- Purpose: cover the encoder on the inner end of a rover's wheel motor against soil and stones.
- It closes the end of an aluminium barrel, 56 mm outside and 42.6 mm inside. The end face has two M2 threads, 6 mm deep, opposite each other at a radius of 24.5 mm.
- The motor stands out of the barrel: 41 mm across for the first 2 mm, then 36 mm across, to 16 mm in all.
- Two leads, 5 and 3 mm thick, leave upward, at right angles to the line of the threads.
- It may stand out 40 mm at most, so that stones pass between the wheels.
- No load but knocks; dry dust, 5 to 35 °C.
- 12 a year.

Twelve a year don't pay for a mould, and the cup has slots and a notch in its wall, so I print it in PA12 powder. The nylon is tough enough for knocks.

The cap is 55 mm across, 0.5 mm inside the barrel's edge all round, and 20 mm long. Its 41.6 mm bore passes the motor's 41 mm part. Behind a 2.5 mm end wall it is 17.5 mm deep, which leaves 1.5 mm beyond the encoder.

The bore leaves a wall 6.7 mm thick, enough to take the screws. Long screws through all 20 mm aren't needed: a 5 mm slot, open to the side, runs in from the closed end and leaves 3 mm under each head. An M2 × 8 screw then has 5 mm in the barrel.

A notch 8 mm wide and 12 mm long in the rim lets both leads out, one beside the other along the axle. It faces up, and the leads fill only 27 of its 96 mm², so that 2 mm grains would fall past them onto the encoder. I therefore glue a pad of soft closed-cell foam into the notch before the cap is fitted. The pad is 10 mm wide, 14 mm long and 6 mm thick, and a slit 12 mm deep from the rim takes the leads. Its 140 mm² have to go into the 69 mm² that the leads leave, so it is squeezed to half and closes round them. It stands 2 mm out of the rim until the barrel presses it in, which shuts that side too.

The part in CadQuery (millimetres):

```python
"""Encoder cap. Its closed end lies on z = 0 and its rim, which meets the barrel, at z = 20; y is up on the rover."""

import cadquery as cq

WHEEL_MOTOR_D = 42
COLLAR_D = 56
CAP_L = 20
CAP_SCREW_R = 24.5

slot_x = (CAP_SCREW_R + COLLAR_D) / 2
slot_length = COLLAR_D - CAP_SCREW_R + 5

cap = (
    cq.Workplane("XY")
    .circle(COLLAR_D / 2 - 0.5)
    .extrude(CAP_L)
    .faces("<Z")
    .edges()
    .fillet(2)
    .faces(">Z")
    .workplane(origin=(0, 0, CAP_L))
    .circle(WHEEL_MOTOR_D / 2 - 0.2)
    .cutBlind(-(CAP_L - 2.5))
    .faces(">Z")
    .workplane(origin=(0, 0, CAP_L))
    .pushPoints([(CAP_SCREW_R, 0), (-CAP_SCREW_R, 0)])
    .hole(2.4)
)

slots = (
    cq.Workplane("XY")
    .pushPoints([(slot_x, 0), (-slot_x, 0)])
    .slot2D(slot_length, 5)
    .extrude(CAP_L - 3)
)
cap = cap.cut(slots)

# cable outlet; a slit foam pad, glued in, shuts it round the leads
outlet = (
    cq.Workplane("XY")
    .box(8, COLLAR_D - 15, 12, centered=(True, False, False))
    .translate((0, 15, CAP_L - 12))
)
cap = cap.cut(outlet)

result = cap
```
